- 400 a year, for a drone's folding arms.
- The catch keeps a screwed locking sleeve from working loose in vibration. It must click past as the sleeve is tightened, and hold against loosening until a gloved thumb frees it.
- Datum: the arm's axis; x = 0 at the frame's face, which nothing may touch.
- It sits on a fixed barrel of radius 25.5, x = 0 to 30, which has a radial M3 thread at x = 5.5.
- The sleeve's face stands at x = 31 when locked, with a notch in line with the M3 thread. Tightening brings it there from 18 mm further out, toward the frame, on a right-hand thread of 2 mm pitch. It has eight notches, 4.6 mm wide and 6.5 mm deep along x, in a wall whose outside is at radius 27.5.
- Between the notches stand grip ribs up to radius 29.5, which turn past the catch.
- Rain, sun and dirt.

One printed PA12 piece does the work of lever, spring and pawl, with no pivot to clog. A saddle on the barrel takes the M3 screw. From it a leaf 1.3 mm thick and 12 mm wide runs out over the sleeve, 0.4 mm above the ribs.

The tooth under its end reaches 1.1 mm into a notch, with 0.3 mm of play a side for the printed faces. One flank leans 30 degrees, so tightening lifts it; the other is square and holds.

The tooth's outer end is a 45 degree ramp, 3.5 mm high and long, from the tip at x = 34.6 up to the leaf's end at x = 38.1. It lets the sleeve in: between the notches, the sleeve's face would run into a square end, 1.1 mm deep at the wall and 3.1 mm at the ribs, and push it back instead of lifting it. When the sleeve is locked, the ramp rises out of the notch at x = 34.6 + 1.1 = 35.7, 1.8 mm short of the notch's end at 37.5.

To let a rib pass, the tip rises from radius 26.4 to 29.5, or 3.1 mm. Over 23 mm of leaf that strains it by 3 x 1.3 x 3.1 / (2 x 23²) = 1.1 % if it bends evenly, and about 1.6 % at the root, as the button stiffens the outer end. PA12 bears that. The 16 mm button gives a gloved thumb something to lift.

The part in build123d (millimetres):

```python
"""Sleeve catch. A leaf whose tooth lies in a notch of the sleeve, so that vibration cannot unscrew it.
Its slanted flank clicks over as the sleeve is tightened; the square one holds until a thumb lifts the button."""

from math import radians, tan
from build123d import *

CLEAR = {2.5: 2.9, 3: 3.4, 4: 4.5, 5: 5.5}
PRINT_PLAY = 0.3  # a side, next to a printed face
JOINT_R = 25.5
SLEEVE_X = 31  # the sleeve's face
SLEEVE_R = 27.5
RIB_R = 29.5
CATCH_SCREW_X, BUTTON_X, BUTTON_D = 5.5, 24, 16
NOTCH_W = 4.6
TOOTH_FLANK = 30
X = Vector(1, 0, 0)
Y = Vector(0, 1, 0)
CUT = Mode.SUBTRACT


def at_x(x):
    return Plane.YZ.offset(x)


def outline(points, plane=Plane.XY):
    """A closed outline; a third number rounds that corner."""
    with BuildSketch(plane) as sketch:
        Polygon(*[p[:2] for p in points], align=None)
        for p in points:
            if len(p) > 2:
                fillet(sketch.vertices().sort_by_distance((p[0], p[1], 0))[0], p[2])
    return sketch.sketch


def span(half):
    return -half, half


def block(x, y, z, mode=Mode.ADD):
    """A box between pairs of coordinates."""
    low, size = [min(p) for p in (x, y, z)], [abs(p[1] - p[0]) for p in (x, y, z)]
    add(Solid.make_box(*size, Plane(tuple(low))), mode=mode)


def bosses(points, along, d, length, mode=Mode.ADD):
    add([Solid.make_cylinder(d / 2, length, Plane(p, z_dir=along)) for p in points], mode=mode)


def holes(points, along, d, depth):
    bosses(points, along, d, depth, CUT)


CATCH_TOP = RIB_R + 1.7
CATCH_SEAT = RIB_R + 2.7
CATCH_ROOT = 10
CATCH_LEAF = 1.3

tooth, under, half = SLEEVE_X + 0.6, CATCH_LEAF - CATCH_TOP, NOTCH_W / 2 - PRINT_PLAY
tip = 1.1 - SLEEVE_R
ramp, end = tooth + 3, tooth + 3 + tip - under  # from and to which x the tooth's outer end rises to the leaf, at 45 degrees
flank = [(y, (y + SLEEVE_R) * tan(radians(TOOTH_FLANK)) - half) for y in (under, tip)]
with BuildPart() as catch:
    block((1, CATCH_ROOT), (-CATCH_SEAT, -22), span(6))
    holes([(0, 0, 0)], X, 2 * JOINT_R, 12)
    block((CATCH_ROOT, end), (-CATCH_TOP, under), span(6))
    bosses([(BUTTON_X, under, 0)], -Y, BUTTON_D, 2)
    extrude(outline([*flank, *((y, half) for y, _ in reversed(flank))], at_x((tooth + end) / 2)), (end - tooth) / 2, both=True)
    extrude(outline([(ramp - 1, tip + 1), (end + 1, tip + 1), (end + 1, under - 1)]), 6, both=True, mode=CUT)  # the sleeve's face lifts the tooth by this ramp
    holes([(CATCH_SCREW_X, 0, 0)], -Y, CLEAR[3], CATCH_SEAT)

result = catch.part
```
